What makes this encoder click is a spring pressing on its rotor from above. Aim for 3 to 15 mN m at the shaft, and at least 1 N in all on the rotor at rest, evenly, since it also holds the rotor down.

Heights are from the board, x and y from the shaft axis. The rotor has 30 radial V valleys between radii 2.7 and 3.7 mm, with 35° flanks. At 3.1 mm radius the valleys' sharp bottoms are at 4.87 and the crests at 5.09.

The spring is housed in a round chamber, 9.1 mm across, with its ceiling at 5.7. Two seats open off it at ±y, 1.25 mm wide, 10.25 mm from end to end, facing down at 5.17, with R0.3 at their mouths. Keep 2.3 mm radius free for the shaft.

It is greased, and must last 450,000 clicks. 1,000,000 a year.

Even pressure calls for two opposite noses, and the shaft needs the middle, so the spring is a flat ring. It is phosphor bronze, 0.2 mm, 8.9 mm outside and 7.7 mm inside.

Two ears, 1.2 mm wide and 10.2 mm over their tips, rest in the seats. The noses sit a quarter turn away, at 3.4 mm radius, so all four arms bend. Each nose is an embossed rib, 0.24 mm high and rounded R0.24, on a part of the ring widened inward.

Drawn flat, the noses overlap the rotor by 0.2 mm, so the ring is always bent. I estimate 0.6 N each there and 1.1 N on a crest, about 0.17 mm higher. With greased friction of 0.15 that gives 2 x 1.1 x 3.4 x tan 43.5° = 7 mN m, to be tested.

Stress on a crest is estimated at 400 MPa, also to be tested. The ears' roots are rounded R0.3 to keep it from peaking there. The ears must stay loose in their seats, since fixing them would stiffen the spring. It is stamped in a progressive die.

CAD program (CadQuery, mm):

```python
"""Detent spring, drawn flat. z = 0 is the ring's underside, 4.97 mm above the board."""

from math import radians, tan
import cadquery as cq

FIT = 0.1
SPRING_OD, SPRING_ID, SPRING_T, SPRING_EAR_W, SPRING_L = 8.9, 7.7, 0.2, 1.2, 10.2
LOBE_X, LOBE_D, LOBE_BLEND = 3.5, 1.8, 1.2
EAR_BLEND = 0.3  # at the ears' roots, where the ring bends most, and at the mouths of their seats
BUMP_X, BUMP_L, BUMP_W, BUMP_H = 3.4, 0.6, SPRING_T, 1.2 * SPRING_T  # no narrower or deeper than spring temper bears
NOSE_R = BUMP_W / 2 / tan(radians(22.5))  # one round from wall to wall


def spring_rib():
    """The shape of the embossed rib, hanging from z = 0: walls at 45 degrees, and a nose that is round right across."""
    half = BUMP_W / 2 + BUMP_H
    section = (
        cq.Workplane("YZ")
        .polyline([(-half, 0), (0, -half), (half, 0)])
        .close()
        .extrude(BUMP_L, both=True)
        .edges("<Z")
        .fillet(NOSE_R)
    )
    top, bottom, depth = BUMP_L / 2 + BUMP_H, BUMP_L / 2 - FIT, BUMP_H + FIT
    ends = (
        cq.Workplane("XZ")
        .polyline([(-top, 0), (-bottom, -depth), (bottom, -depth), (top, 0)])
        .close()
        .extrude(BUMP_L, both=True)
    )
    return section.intersect(ends)


rib = spring_rib()
ribs = rib.translate((BUMP_X, 0, 0)).union(rib.translate((-BUMP_X, 0, 0)))

lobes = cq.Workplane("XY").rarray(2 * LOBE_X, 1, 2, 1).circle(LOBE_D / 2).extrude(SPRING_T)
hole = (
    cq.Workplane("XY")
    .circle(SPRING_ID / 2)
    .extrude(SPRING_T)
    .cut(lobes)
    .edges("|Z")
    .filter(lambda corner: abs(corner.Center().y) > FIT)
    .fillet(LOBE_BLEND)
)

spring = (
    cq.Workplane("XY")
    .circle(SPRING_OD / 2)
    .extrude(SPRING_T)
    .union(cq.Workplane("XY").rect(SPRING_EAR_W, SPRING_L).extrude(SPRING_T))
    .edges("|Z")
    .filter(lambda corner: FIT < abs(corner.Center().y) < SPRING_OD / 2)
    .fillet(EAR_BLEND)
    .cut(hole)
    .union(ribs)
    .cut(ribs.translate((0, 0, SPRING_T)))
)

result = spring
```
